Job: turn a piston's push into the outward push of twelve Ø16 balls that lock a tool to a robot. Datum is the coupling face, outward positive, with the piston back.

The balls stay at z = 14 in a collar of Ø87.5 bore. With the piston back, their centres must sink to R44.5 or less. The piston then moves 23 mm forward:
- From R47.2, with the faces 2 mm apart, the balls lift the tool: 5.3 kN total outward from 3.9 kN of thrust, friction up to 0.15.
- At R49.85 the faces meet: 25.1 kN from 4.76 kN, greased friction 0.1. Leave travel beyond this for wear.
- If air fails, the balls press inward and must not drive the cam back to release.

It sits on a Ø29.9 stem at z −8 with a spigot Ø15.94 × 2.5, held by an M12 cap screw. A fixed Ø44 hub reaches z −9; the floor around it is at z −15. At full stroke, the room beyond z 28 narrows from Ø87 to Ø80 and ends at z 33. 1,000 a year.

No single slope gives both the lift and the clamp, so the flank is a chain of tapers. A 45° entry lets the balls sink to R44.3. A 20° taper then gives 3.9 / tan 28.5° = 7.2 kN, well over the 5.3 needed. The last taper, 4.5° and 6.4 mm long, gives 4.76 / tan 10.2° = 26.4 kN.

Between them lies a 5° reverse taper, 3 mm long. Without air the balls settle there, and their push holds the cam forward. A 12° taper leads out of it to the clamping slope. The junctions are rounded.

The cam is 440C, turned, hardened to 58 HRC, and ground on all tapers in one holding, because the dip that the reverse taper makes is only about 0.2 mm deep.

A Ø65.5 recess in front, 11 mm deep, saves mass and takes the whole screw head. The screw is a low-head M12 with a 7 mm head, because the usual 12 mm head would reach z 33 at full stroke and leave no gap. The cam's rim is foremost instead, 1 mm clear. A low head bears less than a full one, but this screw draws the cam back with less than 4.76 kN, which is light work for an M12. The back is hollowed to Ø72 and clears the hub by 1 mm. A 3.5 mm hole vents the room behind.

CAD program (build123d, mm):

```python
"""Cam."""

from math import cos, radians, sin, tan
from build123d import *

EDGE = 0.5
CAM_FACE_Z, CAM_FACE_R, CAM_RECESS_R, CAM_FLOOR_Z, CAM_FILLET = 9, 38, 32.75, -2, 2  # unlocked, it lets the balls sink below the collar's outside
VENT_D, VENT_R, VENT_ANGLE = 3.5, 20, 19  # vents the room behind the cam
CAM_SEAT_Z, CAM_BACK_Z, CAM_SKIRT_R, CAM_HOLE = -8, -11, 36, 13  # the hole takes a low-head M12; a 12 mm head would reach the end of the room
KNEE_R, CREST_R, LIFT_ANGLE = 39.5, 41.6, 20  # this taper lifts a 300 kg tool across a gap of 2
SAFE_ANGLE, SAFE_L = 5, 3  # this reverse taper keeps the tool on without air
SHOULDER_R, DRAW_ANGLE = 41.85, 12  # this taper closes the faces
LOCK_ANGLE, LOCK_L = 4.5, 6.4  # and this one clamps them
KNEE_ROUND, CREST_ROUND, VALLEY_ROUND, SHOULDER_ROUND = 1.5, 2, 4, 10
KNEE_Z = CAM_FACE_Z - (KNEE_R - CAM_FACE_R)  # the entry taper is 45 degrees
CREST_Z = KNEE_Z - (CREST_R - KNEE_R) / tan(radians(LIFT_ANGLE))
VALLEY_R, VALLEY_Z = CREST_R - SAFE_L * tan(radians(SAFE_ANGLE)), CREST_Z - SAFE_L
SHOULDER_Z = VALLEY_Z - (SHOULDER_R - VALLEY_R) / tan(radians(DRAW_ANGLE))
CAM_R = SHOULDER_R + LOCK_L * tan(radians(LOCK_ANGLE))
SPIGOT_R = 8
SPIGOT_H = 2.5
SOCKET_Z = CAM_SEAT_Z + SPIGOT_H + EDGE
DOWN = (Align.CENTER, Align.CENTER, Align.MAX)


def polar(r, angle):
    return r * cos(radians(angle)), r * sin(radians(angle))


def front(r, angles, z=0):
    return [Pos(*polar(r, a), z) for a in angles]


def turned(profile, rounds=(), mode=Mode.ADD):
    """Revolves (r, z) corners about z; rounds are (corner, radius)."""
    with BuildSketch(Plane.XZ, mode=Mode.PRIVATE) as section:
        Polygon(*profile, align=None)
        for corner, radius in rounds:
            fillet(section.vertices().sort_by_distance(corner)[0], radius)
    revolve(section.sketch, Axis.Z, mode=mode)


def bored(places, d, depth):
    with Locations(*places):
        Cylinder(d / 2, depth, align=DOWN, mode=Mode.SUBTRACT)


CAM_FLANK = [(CAM_FACE_R, CAM_FACE_Z), (KNEE_R, KNEE_Z), (CREST_R, CREST_Z), (VALLEY_R, VALLEY_Z), (SHOULDER_R, SHOULDER_Z), (CAM_R, SHOULDER_Z - LOCK_L), (CAM_R, CAM_BACK_Z + EDGE)]
CAM_ROUNDS = list(zip(CAM_FLANK[1:], (KNEE_ROUND, CREST_ROUND, VALLEY_ROUND, SHOULDER_ROUND)))

with BuildPart() as cam:
    turned([(0, CAM_FLOOR_Z), (CAM_RECESS_R, CAM_FLOOR_Z), (CAM_RECESS_R, CAM_FACE_Z - EDGE), (CAM_RECESS_R + EDGE, CAM_FACE_Z),
            *CAM_FLANK, (CAM_R - EDGE, CAM_BACK_Z), (CAM_SKIRT_R, CAM_BACK_Z), (CAM_SKIRT_R, CAM_SEAT_Z),
            (SPIGOT_R + EDGE, CAM_SEAT_Z), (SPIGOT_R, CAM_SEAT_Z + EDGE), (SPIGOT_R, SOCKET_Z), (0, SOCKET_Z)],
           [*CAM_ROUNDS, ((CAM_RECESS_R, CAM_FLOOR_Z), CAM_FILLET), ((CAM_SKIRT_R, CAM_SEAT_Z), CAM_FILLET), ((SPIGOT_R, SOCKET_Z), EDGE)])
    bored([Pos(0, 0, CAM_FLOOR_Z)], CAM_HOLE, CAM_FLOOR_Z - CAM_SEAT_Z)
    bored(front(VENT_R, [VENT_ANGLE], CAM_FLOOR_Z), VENT_D, CAM_FLOOR_Z - CAM_SEAT_Z)

result = cam.part
```
